A door closer pushes through two arms joined by an elbow. The second arm is a threaded rod, and this piece joins the rod to the first arm at the elbow.

- Pivot: a shoulder screw, shoulder 8 mm in diameter and 10.15 mm long, head 13 mm. It is screwed into the first arm, whose flat top the piece slides on.
- Rod: M6, its axis 5 mm above that top and square to the pivot. How far it is screwed in sets the closer's preload; about 16.5 mm of it should be engaged. A thin nut locks it against the piece's end.
- The first arm's tip has a 7 mm radius round the pivot. The piece should project little beyond it.
- Force along the rod: up to about 800 N, push or pull, estimated.
- Motion: part of a turn at each opening of the door.
- 800 a year.

A stock bar already has the right section, so I saw 36 mm off a 14 x 10 mm flat of S235 and only drill and tap it. The 10 mm height leaves 0.15 mm of play under the screw's head, so the joint turns freely without rattling. The 14 mm width matches the arm's tip.

The pivot hole is 8.1 mm, centred 7 mm from one end. Beside it (14 − 8.1) × 10 = 59 mm² of steel remains, which carries 800 N at 14 MPa. The pressure on the shoulder is 800/(8 × 10) = 10 MPa, low enough for plain steel on steel at this speed.

The other end is tapped M6 to a depth of 17 mm, enough for the rod's 16.5. The drilling goes on to 20 mm, which gives the tap its run-out and still leaves 5 mm of metal before the pivot hole. Paint protects the sides and ends. The top, the underside, the pivot hole and the thread are masked and stay bare, and the sliding faces and the hole are greased: a coat of 0.08 mm on both top and underside would add 0.16 mm, more than the 0.15 mm of play, and the joint would bind.

The model, in CadQuery:

```python
"""Link eye."""

import cadquery as cq

PITCH = {3: 0.5, 4: 0.7, 5: 0.8, 6: 1, 8: 1.25, 10: 1.5}
LINK_W = 14
LINK_BAR = 10
EYE_L = 36
LINK_NOSE = 7
LINK_TAP = 17
LINK_DRILL = 20
PIVOT_D = 8
PIVOT_BORE = PIVOT_D + 0.1

length = EYE_L

part = (
    cq.Workplane("XY")
    .box(length, LINK_W, LINK_BAR, centered=(False, True, False))
    .translate((-LINK_NOSE, 0, 0))
    .faces(">Z")
    .workplane(origin=(0, 0, 0))
    .hole(PIVOT_BORE)
)
for d, depth in ((6, LINK_TAP), (6 - PITCH[6], LINK_DRILL)):
    part = part.faces(">X").workplane(origin=(0, 0, LINK_BAR / 2)).hole(d, depth)

result = part
```
